- Keeps leads in fixed lanes above the electronics on a tray. 108 a year.
- Datum: the tray's deck and middle line, port positive. The hull's axis is 10 above the deck.
- Lanes, centred 43 above the deck: 5 mm leads at 49 and 41; 4 mm at 15 and −46; 3 mm at 33, 27, 21, 9, 3, −3, −9, −15, −21 and −39; flat leads, 1.3 wide and 3.9 high, at −25.5, −28.5, −31.5 and −34.5.
- Equipment below rises 33 above the deck and reaches 38 either side of the middle; the circuit boards, lower down, reach 48.
- The tray passes through a 140 mm bore on the hull's axis.
- The deck is 2 mm sheet, with countersunk holes from below at ±54 for 3 x 12 self-cutting screws.
- Leads go in by hand from above, and can be changed.

Eighteen lanes of four sizes would need a costly mould, and a hundred pieces a year don't pay for one. Printed lying flat, the comb needs no supports, and its teeth bend along the layers instead of across them. PETG is tough enough to flex as a lead snaps in.

It is a bridge 6 thick, which leaves 1.85 of plastic on each side of a screw's pilot hole. The bar's underside is 37 above the deck, 4 clear of the equipment. Its top corners are rounded by 4, so the comb passes the 140 mm bore with nearly 3 to spare.

Each seat is 0.2 larger than its lead. The gate above it is three quarters of the lead's width, so the lead has to be pressed in and stays. The thinnest teeth, between the flat leads, are 1.5.

The legs are 7 wide, with 2.3 mm pilot holes for the screws.

The model, in CadQuery:

```python
"""Cable comb, drawn lying flat: x runs to port and y up, from the hull's axis, 10 above the deck; z runs along the hull."""

import cadquery as cq

RIBBON = (1.3, 3.9)
DECK_Z = -10
HARNESS_Z = 33
LANES = ((49, 5, "pack 1"), (41, 5, "pack 2", "pack 3", "phases"), (33, 3, "driver", "log"), (27, 3, "sonar"), (21, 3, "modem"), (15, 4, "charge", "servo supply"),
         (9, 3, "hall", "radio", "inertial", "bow 1"), (3, 3, "12 V"), (-3, 3, "depth"), (-9, 3, "antenna", "position", "bow 2"), (-15, 3, "computer", "messages"),
         (-21, 3, "switch", "leak 4"), *[(3 * k - 37.5, RIBBON[0], f"servo {k}") for k in range(1, 5)], (-39, 3, "leak 1", "transducer"),
         (-46, 4, "ethernet"))  # x, size of lead, and the leads that use it one after another
COMB_T = 6
COMB_BAR = (27, 37.5)
COMB_LEG = (50.5, 57.5)
COMB_SCREW_Y = 54
COMB_SCREW = (3, 12)
COMB_PILOT = 2.3
COMB_PLAY = 0.2
COMB_GATE = 0.75

(under, top), (inner, outer) = COMB_BAR, COMB_LEG
deck = cq.Workplane("XY", origin=(0, DECK_Z, 0))
comb = (
    deck.box(2 * outer, top - DECK_Z, COMB_T, centered=(True, False, False))
    .cut(deck.box(2 * inner, under - DECK_Z, COMB_T, centered=(True, False, False)))
    .edges("|Z and (not <Y)")
    .fillet(4)
)
for y, d, *_ in LANES:
    lane = cq.Workplane("XY", origin=(y, HARNESS_Z, 0))
    comb = comb.cut(lane.box(COMB_GATE * d, top, COMB_T, centered=(True, False, False)))
    if d == RIBBON[0]:
        comb = comb.cut(lane.rect(d + COMB_PLAY, RIBBON[1] + COMB_PLAY).extrude(COMB_T))
    else:
        comb = comb.cut(lane.circle((d + COMB_PLAY) / 2).extrude(COMB_T))
comb = (
    comb.copyWorkplane(cq.Workplane("XZ", origin=(0, DECK_Z, COMB_T / 2)))
    .pushPoints([(side * COMB_SCREW_Y, 0) for side in (-1, 1)])
    .hole(COMB_PILOT, COMB_SCREW[1])
)

result = comb
```
